- An earthing switch is snapped over by two compression springs. This part carries the lower ends of both and tilts with them as they pass dead centre.
- Datum: its pivot axis, at the middle of the panel.
- It turns in 20.2 mm holes in two steel plates, 8 mm thick, whose inner faces stand 387 mm to each side. The panel's walls close the holes from outside.
- The distance between the plates scatters by some tenths of a millimetre.
- The springs stand 292 mm to each side. They are 34 mm outside, 22 mm inside, and end 10 mm above the axis.
- A 16 mm guide rod in each spring slides through this part, by about 25 mm.
- It tilts by up to 10° to either side.
- Each spring presses with 1.06 kN at dead centre.
- One in each panel, 2,000 a year; indoors, with condensation at times.

One bar across the panel needs only two bearings for both springs. It is bright free-cutting steel, 30 mm round, with journals turned at the ends; the spring seats and rod holes are milled. It is zinc plated.

- **Diameter:** each spring acts 99 mm inside its bearing: 1.06 kN x 99 mm = 105 N m. The weakest place is the rod's hole, where about 7,300 mm⁴ remain: 105,000 x 12.2 / 7,300 = 175 MPa. Drawn bar of this steel bears that. A 25 mm bar would see about 450 MPa there and bend.
- **Journals:** 19.94 mm in 20.2 mm holes. The shoulders leave 0.4 mm to each plate, so the bar still turns when the plates stand a little closer.
- **Seats:** flats 40 mm long, milled 10 mm above the axis, give the springs a level stop.
- **Rod holes:** 16.2 mm lets the 16 mm rods slide while the bar keeps them in line with the springs.

CAD program (FreeCAD, mm):

```python
"""Toggle bar."""

import FreeCAD as App
import Part
from FreeCAD import Vector

WIDTH = 800
PLATE = 3
WALL_OUT = WIDTH / 2 - 2  # the rivet heads stay within the panel pitch
WALL = WALL_OUT - PLATE  # the side walls contain an arc without a neighbour's help
YOKE_T = 8
CHEEK_X, CHEEK_PLAY = WALL - YOKE_T, 0.4  # at each end of the bar, for the scatter of the distance between the plates
TOGGLE_X = (-292, 292)
TOGGLE_SEAT = (40, 10)
X, Z = Vector(1, 0, 0), Vector(0, 0, 1)


def chamfered_rod(r, end, chamfer):
    """A rod along X from -end to end, with both ends chamfered."""
    rod = Part.makeCylinder(r, 2 * end, Vector(-end, 0, 0), X)
    return rod.makeChamfer(chamfer, [e for e in rod.Edges if isinstance(e.Curve, Part.Circle)])


def journalled(shoulder):
    end = WALL - 0.5
    return chamfered_rod(15, shoulder, 0.5).fuse(chamfered_rod(9.97, end, 0.8)).removeSplitter()


bar = journalled(CHEEK_X - CHEEK_PLAY)
for x in TOGGLE_X:
    seat = Part.makeBox(TOGGLE_SEAT[0], 40, 10, Vector(x - TOGGLE_SEAT[0] / 2, -20, TOGGLE_SEAT[1]))
    bore = Part.makeCylinder(16.2 / 2, 40, Vector(x, 0, -20), Z)
    bar = bar.cut(seat).cut(bore)

result = bar
Part.show(result)
```
